- The sliding surface under the loaded run of a wire belt. Liquid must drain through it.
- Datum: midway between the roller axes, at the height of the rollers' crowns, where the belt slides; y toward discharge.
- Belt: 304 stainless wire, 283 mm wide, with 2 mm cross rods.
- Rollers: 94 mm in diameter, axes at y = ±900 mm; 104 mm rims stand 286 mm apart. The tail roller moves up to 33 mm inward.
- Side walls: 296 mm apart.
- Cross members: at y = ±260 and ±780 mm, tops 84 mm wide, 1.5 mm below the datum. Each has two 11 mm holes, 32 mm off its centre line, at (110, +32) and (−110, −32) mm.
- Load: 50 kg spread, or 15 kg in one place.
- Parts arrive at 220 °C; the bed may reach 160 °C.
- 100 a year.

Plastic wear strips would soften at these temperatures, so the belt slides on bare sheet: 1.5 mm of 430 stainless, a different grade from the belt's 304, since like stainless steels tend to seize. It is laser-cut with the burr underneath, then bent.

- **Drainage:** 120 slots of 40 × 8 mm, lying along the belt's travel. The cross rods easily span 8 mm.
- **Stiffness:** flanges 20 mm deep run between the cross members. For 15 kg at mid-span, 147 N × 520 / 4 = 19 N m; the two flanges alone (200 mm³) would carry it at 96 MPa.
- **Ends:** turned down 20°, so the belt meets no edge. They are 280 mm wide, to pass between the rims. The flat stops 38 mm from the drive axis but 72 mm from the tail axis, because that roller moves inward.
- **Heat:** eight 5 mm studs sit in the 11 mm holes with 3 mm each way. The outermost shift 812 × 10.4e-6 × 140 = 1.2 mm.

The model, in CadQuery:

```python
"""Bed. Its top lies on z = 0. Flanges stiffen it between the cross members"""

import math

import cadquery as cq

STUD_D = 5  # clinch studs M5
LENGTH = 1800
CROSS_YS = (-780, -260, 260, 780)
CROSS_FLANGE_W = 84
BED_T, BED_W, BED_FLAT, BED_FLANGE = 1.5, 292, 280, 20  # its top is level with the rollers' crowns
BED_SHORT = (72, 38)  # the flat ends so far from the tail and the drive roller's axis
BED_NOSE, BED_NOSE_ANGLE = 12, 20  # both ends are turned down, so that the belt meets no edge
BED_STUD = (110, 32)
DRAIN, DRAIN_STEP, DRAIN_COUNT = (40, 8), (30, 85), (8, 5)
BED_ENDS = (BED_SHORT[0] - LENGTH / 2, LENGTH / 2 - BED_SHORT[1])
BED_BAYS = [(a + b) / 2 for a, b in zip(CROSS_YS, CROSS_YS[1:])]
BED_FLANGE_L = CROSS_YS[1] - CROSS_YS[0] - CROSS_FLANGE_W - 4
SIDES = (1, -1)  # right, left


def nose(end, side):
    """The section's points at one end: along the top to the tip, and back along the underside."""
    angle = math.radians(BED_NOSE_ANGLE)
    setback = 1.5 * BED_T * math.tan(angle / 2)

    def bend(radius, turn):
        return (end + side * (radius * math.sin(turn) - setback), radius * math.cos(turn) - 2 * BED_T)

    def tip(height):
        y = BED_NOSE * math.cos(angle) + height * math.sin(angle)
        return (end + side * y, -BED_T / 2 - BED_NOSE * math.sin(angle) + height * math.cos(angle))

    top = [bend(2 * BED_T, turn) for turn in (0, angle / 2, angle)]
    underside = [bend(BED_T, turn) for turn in (angle, angle / 2, 0)]
    return top + [tip(BED_T / 2), tip(-BED_T / 2)] + underside


tail, drive = nose(BED_ENDS[0], -1), nose(BED_ENDS[1], 1)
bed = (
    cq.Workplane("YZ")
    .moveTo(*tail[3])
    .lineTo(*tail[2])
    .threePointArc(tail[1], tail[0])
    .lineTo(*drive[0])
    .threePointArc(drive[1], drive[2])
    .lineTo(*drive[3])
    .lineTo(*drive[4])
    .lineTo(*drive[5])
    .threePointArc(drive[6], drive[7])
    .lineTo(*tail[7])
    .threePointArc(tail[6], tail[5])
    .lineTo(*tail[4])
    .close()
    .extrude(BED_FLAT / 2, both=True)
)

inside = (
    cq.Workplane("XY", origin=(0, 0, -BED_FLANGE))
    .box(BED_W - 2 * BED_T, BED_FLANGE_L, BED_FLANGE - BED_T, centered=(True, True, False))
    .edges("|Y and >Z")
    .fillet(BED_T)
)
channel = (
    cq.Workplane("XY", origin=(0, 0, -BED_FLANGE))
    .box(BED_W, BED_FLANGE_L, BED_FLANGE, centered=(True, True, False))
    .edges("|Y and >Z")
    .fillet(2 * BED_T)
    .cut(inside)
)
for y in BED_BAYS:
    bed = bed.union(channel.translate((0, y, 0)))

for y in BED_BAYS:
    drains = (
        cq.Workplane("XY", origin=(0, y, 0))
        .rarray(*DRAIN_STEP, *DRAIN_COUNT)
        .slot2D(*DRAIN, 90)
        .extrude(BED_T, both=True)
    )
    bed = bed.cut(drains)

studs = (
    cq.Workplane("XY")
    .pushPoints([(s * BED_STUD[0], y + s * BED_STUD[1]) for y in CROSS_YS for s in SIDES])
    .circle(STUD_D / 2)
    .extrude(BED_T, both=True)
)
result = bed.cut(studs)
```
